Please design the foot under the drive end of a workpiece tilter in a welding cell. We need 300 a year.

Datum: the inner edge of the steel deck below (x = 0) and the centreline (y = 0). The deck is 240 mm deep and has M12 threads at x = 22, 128 and 210, y = ±75. A 50 mm upright, 276 mm wide, is welded on top at x = 49 to 99. Two 12 mm ribs stand behind it at x = 99 to 239, their inner faces at y = ±100.

At assembly the foot is raised about 5 mm off the deck, tilted slightly and shifted up to 3 mm any way, to aim the drive. Resin then fills the gap. A battery box with two M4 screws sits at x = 200, y = ±38.

The drive twists the upright about x with up to 3,900 N m, and half of a 1,000 kg load rests on it. Indoors, painted.

The foot must be weldable and stiff, but its underside needs no machining because resin fits it to the deck. That allows laser-cut S235 plate, 20 mm thick.

It measures 246 x 292 mm. This leaves 8 mm beyond each end of the upright and 7 mm behind the ribs for welds.

Six 18 mm holes over the M12 threads give the 3 mm of shift. Thick washers must bridge them; 35 mm ones still clear the ribs, whose faces lie 25 mm from the hole centres. At the peak, 3,900 N m over 150 mm is 26 kN on a row of three bolts, or 8.7 kN each.

For aiming, three M12 threads take jack screws at (22, 0) and (169, ±75). Three points cannot rock, and the wide triangle sets height and both tilts. Two blind M4 holes, threaded 11 mm deep, hold the battery box.

The part in FreeCAD (millimetres):

```python
"""Headstock foot."""

import FreeCAD as App
import Part
from FreeCAD import Vector

PITCH = {3: 0.5, 4: 0.7, 5: 0.8, 6: 1, 8: 1.25, 10: 1.5, 12: 1.75, 16: 2, 18: 1, 22: 1.5}  # ISO metric coarse; M18 and M22 fine


def grid(us, vs):
    return [(u, v) for u in us for v in vs]


END_W = 240
HEAD_BOLTS, HEAD_JACKS, HEAD_HOLE = grid((22, 128, 210), (-75, 75)), [(22, 0), (169, -75), (169, 75)], 18
TILT_CELL, CELL_BOX_SCREWS = 200, grid([0], (-38, 38))  # backs up the tilt encoder
END_PLATE_T = 20
HEAD_HALF = 138


def tap_drill(m):
    return round(m - PITCH[m], 1)


def through_hole(d, x, y):
    return Part.makeCylinder(d / 2, END_PLATE_T, Vector(x, y, 0))


def blind_tap(m, depth, x, y):
    """The thread, its tap drill and the drill point, down from the top face."""
    core = tap_drill(m)
    low = END_PLATE_T - depth
    floor = low - 2 * PITCH[m]
    tip = 0.3 * core
    return [Part.makeCylinder(m / 2, depth, Vector(x, y, low)),
            Part.makeCylinder(core / 2, END_PLATE_T - floor, Vector(x, y, floor)),
            Part.makeCone(0, core / 2, tip, Vector(x, y, floor - tip))]


plate = Part.makeBox(END_W + 6, 2 * (HEAD_HALF + 8), END_PLATE_T, Vector(0, -HEAD_HALF - 8, 0))
corners = [e for e in plate.Edges if abs(e.Length - END_PLATE_T) < 1e-6]
plate = plate.makeFillet(10, corners)

cuts = [through_hole(HEAD_HOLE, x, y) for x, y in HEAD_BOLTS]
cuts += [through_hole(12, x, y) for x, y in HEAD_JACKS]
for _, y in CELL_BOX_SCREWS:
    cuts += blind_tap(4, 11, TILT_CELL, y)

result = plate.cut(cuts).removeSplitter()
Part.show(result)
```
